Design the tube-like link between a robot's roll joint and its wrist. Measure x along the roll axis from the elbow.

At the rear it enters a bearing ring of 100 bore, whose front face is at x 300. A flanged spindle behind clamps it with twelve M5 screws on an 86 circle and a 6 mm dowel midway between two of them, at y 43, z 0. The link also carries a thin steel wear sleeve, 110 inside, on which a seal runs at x 308 to 316. A fixed retainer, 163 across, ends at x 318. A fixed cable bush, 75.2 across, passes through the middle to x 366.

At x 700 it meets the wrist housing, 200 wide and 116 high, held by six M6 at y 0 and ±32, z ±45.5. A motor plate 189 × 104 × 10 lies on that face, on the forearm's side. It carries two motors, 60 square and 142 long, at y −62, z 6 and at y 62, z −6, which go in from the front, and a 45 mm hose pipe between them. Their plugs and a cable coil must be reachable later. A bracket under the roof, on one M5 at x 503, y 40, z 44, ties the cables ahead of the coil.

Peak bending is 1,400 N m at the rear. Keep it light and dust-tight. 1,000 a year.

The contents set the shape: two motors side by side with a hose pipe between them need a wide, flat box, while the rear must be round. A sand casting in A356 round one core makes that change of section in one piece, and only the ends need milling. Sides and roof are 5 mm thick. The floor is flat inside and 10 to 22 mm thick, with 14 mm round the window for the lid's threads.

At the rear, a 4 mm long spigot of 99.96 centres in the bearing, and the 110 diameter next to it takes the seal's wear sleeve. The bore is 76 for the cable bush. This neck is 110 outside and 76 inside, and 1,400 N m bends it with about 14 MPa.

At the front the box is 200 wide. A pocket 10 deep takes the motor plate, and a 187 × 76 opening behind it lets the motors pass, which together measure 184 × 72. Underneath, a 196 × 112 window with six M6 threads round it gives access to the plugs and the front of the coil. A shallow cast recess round the window holds the lid's gasket. The six threads lie outside it and go right through the floor, so the lid's screws go in with thread locker, which keeps the dust out.

The part in CadQuery (millimetres):

```python
"""Forearm."""

import math
import cadquery as cq

PITCH = {5: 0.8, 6: 1}
LEAD_IN = 0.5
SLIP = 0.04  # comes off every pilot
STOCK = 3  # on cast faces that are machined
DRAFT = 1.5
J4_BEARING_X, J4_BEARING = 284, (100, 140, 16)
J4_TRACK = 110
FOREARM_ROOT, FOREARM_END, FOREARM_WALL = 320, 700, 5
FOREARM_ROWS = [(320, 150, -73, 73, 69), (345, 156, -71, 72, 60), (380, 174, -66, 71, 42), (420, 192, -62, 70, 29), (470, 200, -60, 68, 24),
                (540, 200, -60, 65, 23), (620, 200, -60, 62, 22), (704, 200, -58, 58, 22)]
LID_X = 550
LID_Z = -63
LID_L = 240
LID_W = 158
MOTOR_PLATE_W, MOTOR_PLATE_H, MOTOR_PLATE_R, MOTOR_PLATE_T = 189, 104, 20, 10
J4_BORE = 76
FOREARM_NECK = (187, 76, 7.5)  # the two wrist motors pass it


def down(z, x=0, y=0):
    return cq.Plane((x, y, z), (1, 0, 0), (0, 0, -1))


def fore(x, z=0, y=0):
    return cq.Plane((x, y, z), (0, 1, 0), (1, 0, 0))


def aft(x, z=0, y=0):
    return cq.Plane((x, y, z), (0, 1, 0), (-1, 0, 0))


def polar(r, angle):
    return r * math.cos(math.radians(angle)), r * math.sin(math.radians(angle))


def ring(pcd, n, staggered=False):
    return [polar(pcd / 2, 360 * (k + staggered / 2) / n) for k in range(n)]


def grid(dx, dy, nx=2, ny=2):
    return [((i - (nx - 1) / 2) * dx, (j - (ny - 1) / 2) * dy) for j in range(ny) for i in range(nx)]


CENTRE = [(0, 0)]
FACING_H = STOCK + 5


def spun(points, at, centres=CENTRE):
    """A turned solid from its (radius, height) profile, at each of the centres on a plane."""
    turned = cq.Workplane("XZ").polyline(points).close().revolve(360, (0, 0, 0), (0, 1, 0)).val()
    return cq.Workplane(at).pushPoints(centres).eachpoint(lambda loc: turned.moved(loc), True)


def drilled(at, points, d, depth, core, deep, top=0):
    """Holes of diameter d over the narrower drilled core."""
    r, top = d / 2, 1 - top
    point = math.tan(math.radians(20))
    return spun([(0, top), (r, top), (r, -depth), (core / 2, -depth), (core / 2, -deep), (0, -deep - core / 2 * point)], at, points)


def tapped(at, points, m, depth, top=0):
    return drilled(at, points, m, depth, round(m - PITCH[m] + 0.01, 1), depth + 2 * PITCH[m], top)


def reamed(at, points, d, depth, top=0):
    return drilled(at, points, d, depth, round(d - 0.2, 1), depth + 0.6, top)


def slab(w, h, r, z0, z1, at, taper=0):
    """A block with round corners from z0 to z1, which narrows on its way by the angle taper."""
    less = abs(z1 - z0) * math.tan(math.radians(taper))
    base = cq.Workplane(at).workplane(offset=z0)
    foot = cq.Sketch().rect(w, h).vertices().fillet(r)
    if not taper:
        return base.placeSketch(foot).extrude(z1 - z0)
    top = cq.Sketch().rect(w - 2 * less, h - 2 * less).vertices().fillet(r - less)
    return base.placeSketch(foot, top.moved(cq.Location(cq.Vector(0, 0, z1 - z0)))).loft(ruled=True)


def boss(d, z0, z1, at, taper=DRAFT):
    """A drafted round boss or hollow that starts at z0 and is d across where it ends, at z1."""
    return spun([(0, z0), (d / 2 + abs(z1 - z0) * math.tan(math.radians(taper)), z0), (d / 2, z1), (0, z1)], at)


def even(rows, count):
    """Rows at even steps, on curves that pass through the given ones and never overshoot them."""
    steps = [math.hypot(b[0] - a[0], max(abs(v - u) for u, v in zip(a[1:5], b[1:5]))) for a, b in zip(rows, rows[1:])]
    rates = [[(v - u) / h for u, v in zip(a, b)] for a, b, h in zip(rows, rows[1:], steps)]
    slopes = [rates[0], *([2 * p * q / (p + q) if p * q > 0 else 0 for p, q in zip(a, b)] for a, b in zip(rates, rates[1:])), rates[-1]]
    out = []
    for i in range(count):
        s, k = i * sum(steps) / (count - 1), 0
        while k < len(steps) - 1 and s > steps[k]:
            s, k = s - steps[k], k + 1
        t, h = s / steps[k], steps[k]
        out.append([(1 + 2 * t) * (1 - t) ** 2 * a + t * (1 - t) ** 2 * h * p + t * t * (3 - 2 * t) * b + t * t * (t - 1) * h * q
                    for a, b, p, q in zip(rows[k], rows[k + 1], slopes[k], slopes[k + 1])])
    return out


def drafted(width, bottom, top):
    """Corners of a rectangle whose sides lean in above and below its x axis, the parting."""
    lean = math.tan(math.radians(DRAFT))
    side = [(width / 2 + bottom * lean, bottom), (width / 2, 0), (width / 2 - top * lean, top)]
    return side + [(-y, z) for y, z in side[::-1]]


def gabled(solid, x0, x1):
    """The solid, which reaches from x0 to x1, with draft on its two ends across X."""
    outline = cq.Workplane("XZ", origin=((x0 + x1) / 2, 0, 0)).polyline(drafted(x1 - x0 - 0.2, -150, 150)).close()
    return solid.intersect(outline.extrude(400, both=True))


def beam(rows, wall=0.0, count=12):
    """A smooth solid along X with round-cornered sections, drawn from its mould along Z; with wall, the room inside it."""
    sections = []
    for x, width, bottom, top, radius in even(rows, count):
        corners = [cq.Vector(x, y, z) for y, z in drafted(width - 2 * wall, bottom + wall, top - wall)]
        section = cq.Face.makeFromWires(cq.Wire.makePolygon(corners, close=True))
        rounded = section.fillet2D(radius - wall, [v for v in section.Vertices() if abs(v.Z) > 1])
        sections.append(rounded.outerWire())
    return cq.Workplane(obj=cq.Solid.makeLoft(sections))


FOREARM_SPIGOT = J4_BEARING_X + J4_BEARING[2] - 4
ROOT_PCD = 86
ROOT_HOLES, ROOT_DOWEL = ring(ROOT_PCD, 12, staggered=True), [(ROOT_PCD / 2, 0)]
WRIST_HOLES = grid(32, 91, 3, 2)
LID = down(LID_Z, LID_X)
LID_HOLES = grid(108, LID_W - 16, 3, 2)
LID_WINDOW, LID_GASKET = (LID_L - 44, LID_W - 46, 20), (LID_L - 30, LID_W - 32, 27)
FOAM_SQUEEZED = 2.7
FOREARM_CLAMP = down(44, 503, 40)
ROOT_FACE, WRIST_FACE = aft(FOREARM_SPIGOT), fore(FOREARM_END)


def forearm_outside():
    x0 = FOREARM_SPIGOT - STOCK - 1
    root = cq.Workplane("YZ", origin=(x0, 0, 0)).circle(J4_TRACK / 2 + STOCK).extrude(36)
    return (
        gabled(beam(FOREARM_ROWS), FOREARM_ROWS[0][0], FOREARM_ROWS[-1][0])
        .union(gabled(root, x0, x0 + 36))
        .union(slab(LID_L + 10, LID_W + 10, 18, -14, 0, LID, taper=10))
        .cut(slab(*[size + 2 for size in LID_GASKET], 1, -FOAM_SQUEEZED, LID, taper=2))
    )


def forearm_room():
    """Room for the two wrist motors and the pipe between them."""
    length = FOREARM_END - 34 - 345
    limits = cq.Workplane("XY", origin=(345 + length / 2, 0, LID_Z + 14)).box(length, 300, 200, centered=(True, True, False))
    return (
        beam(FOREARM_ROWS, FOREARM_WALL)
        .intersect(limits)
        .union(slab(FOREARM_NECK[0] - 2 * STOCK, FOREARM_NECK[1] - 2 * STOCK, 6, -50, 40, WRIST_FACE))
        .union(cq.Workplane(ROOT_FACE).workplane(offset=-60).circle(J4_BORE / 2 - STOCK).extrude(100))
        .union(slab(*LID_WINDOW, -24, 30, LID, taper=DRAFT))
        .cut(boss(16, -20, 0, FOREARM_CLAMP, taper=5))
    )


# The root is turned: its face, the bearing and track spigots, and the bore
pilot, track, bore = (J4_BEARING[0] - SLIP) / 2, J4_TRACK / 2, J4_BORE / 2
track_end = FOREARM_ROOT - FOREARM_SPIGOT - 1
root_turning = spun([
    (0, FACING_H + 1), (65, FACING_H + 1), (65, -track_end),
    (track, -track_end), (track, -4 - LEAD_IN), (track - LEAD_IN, -4),
    (pilot, -4), (pilot, -LEAD_IN), (pilot - LEAD_IN, 0),
    (bore + LEAD_IN, 0), (bore, -LEAD_IN), (bore, -52), (0, -52),
], ROOT_FACE)

forearm = (
    forearm_outside()
    .cut(forearm_room())
    .cut(root_turning)
    .cut(tapped(ROOT_FACE, ROOT_HOLES, 5, 20))
    .cut(reamed(ROOT_FACE, ROOT_DOWEL, 6, 9))
    .cut(slab(230, 146, 26, 0, 6, WRIST_FACE))
    .cut(slab(MOTOR_PLATE_W + 0.1, MOTOR_PLATE_H + 0.1, MOTOR_PLATE_R, -MOTOR_PLATE_T, 1, WRIST_FACE))
    .cut(slab(*FOREARM_NECK, -36, 1 - MOTOR_PLATE_T, WRIST_FACE))
    .cut(tapped(WRIST_FACE, WRIST_HOLES, 6, MOTOR_PLATE_T + 17, MOTOR_PLATE_T))
    .cut(tapped(LID, LID_HOLES, 6, 19))
    .cut(tapped(FOREARM_CLAMP, CENTRE, 5, 9))
)

result = forearm
```
